Each of a model submarine's two landing skids is a pipe that holds a steel ballast rod, and this fitting joins its rear to the strut from the hull. Take the crossing of skid and strut axes, at right angles, as datum. The strut is pipe of 40 mm outside, its end 40 mm from the datum; the hull's own saddle begins at 73 mm. Forward, at 94 mm, starts a tube 44 mm outside, 40 mm bore and 68 mm long, whose far end is filled by another fitting's 33 mm spigot. Aft, at 29 mm, a closure plugs in with a spigot 40 mm across and 11.5 mm long. The 34.9 mm rod slides in from aft. In the worst case 160 N pushes on the skid, square to the strut's axis. It lives in fresh water; 20 are made a year.

Twenty a year can't carry a mould, and a branched hollow shape is awkward to machine, so I print it in PA12, seal its pores with epoxy and paint it.

The body is 45 mm outside with a 35.6 mm bore, which lets the rod slide with about 0.3 mm all round. The forward spigot is 39.5 mm across and 33 mm long. It nearly meets the spigot from the other end, with 2 mm between them, so the rod runs in an almost unbroken bore and doesn't drop into the wider tube.

The strut's socket is 40.5 mm, leaving 0.5 mm for epoxy, and ends at 64 mm, clear of the hull's saddle. The aft socket is 40.5 mm and 12 mm deep. At the strut socket's mouth 160 N makes about 10 N·m; the 46/40.5 mm ring there has 3,800 mm³ of section modulus, so the stress is under 3 MPa.

The part in CadQuery (millimetres):

```python
"""Skid tee."""

import cadquery as cq

GLUE_PLAY = 0.5  # on the diameter of a pipe joint, filled by the epoxy
LEAD = 0.5  # lead-in chamfer
AFT_STRUT_X = -105
ELBOW_R = 34
PIPE_D = 40
FITTING_D, STRUT_SOCKET_D, SKID_TUBE_D = 45, 46, 44
SKID_TEE_AFT, SKID_TEE_FORE = -134, -11
SKID_BORE, ELBOW_BORE, SKID_SPIGOT, SKID_SOCKET = 35.6, 32, 33, 12
STRUT_FROM = 40
STRUT_SOCKET_TO = 64


def strut_socket(start):
    """The socket for a strut, along Y from start."""
    socket = PIPE_D + GLUE_PLAY
    return (
        cq.Workplane("XZ", origin=(0, start, 0))
        .circle(STRUT_SOCKET_D / 2)
        .extrude(start - STRUT_SOCKET_TO)
        .faces("<Y").edges().chamfer(LEAD)
        .faces(">Y").edges().chamfer(1)
        .faces(">Y").workplane()
        .circle(socket / 2)
        .cutBlind(STRUT_FROM - STRUT_SOCKET_TO)
        .faces(">Y").edges(cq.selectors.RadiusNthSelector(0)).chamfer(LEAD)
    )


aft, fore, spigot, socket = SKID_TEE_AFT - AFT_STRUT_X, SKID_TEE_FORE - AFT_STRUT_X, PIPE_D - GLUE_PLAY, PIPE_D + GLUE_PLAY

tee = (
    cq.Workplane("YZ", origin=(aft, 0, 0))
    .circle(FITTING_D / 2)
    .extrude(fore - aft)
    .edges("%CIRCLE").chamfer(LEAD)
    .faces(">X").workplane()
    .circle(spigot / 2)
    .extrude(SKID_SPIGOT)
    .faces(">X").edges().chamfer(LEAD)
)
tee = (
    tee.union(cq.Workplane("XZ").circle(SKID_TUBE_D / 2).extrude(-ELBOW_R))
    .union(strut_socket(ELBOW_R))
    .cut(cq.Workplane("XZ").circle(ELBOW_BORE / 2).extrude(-STRUT_FROM))
)
tee = (
    tee.faces("<X").workplane()
    .cboreHole(SKID_BORE, socket, SKID_SOCKET)
    .faces("<X").edges(cq.selectors.RadiusNthSelector(0)).chamfer(LEAD)
)

result = tee
```
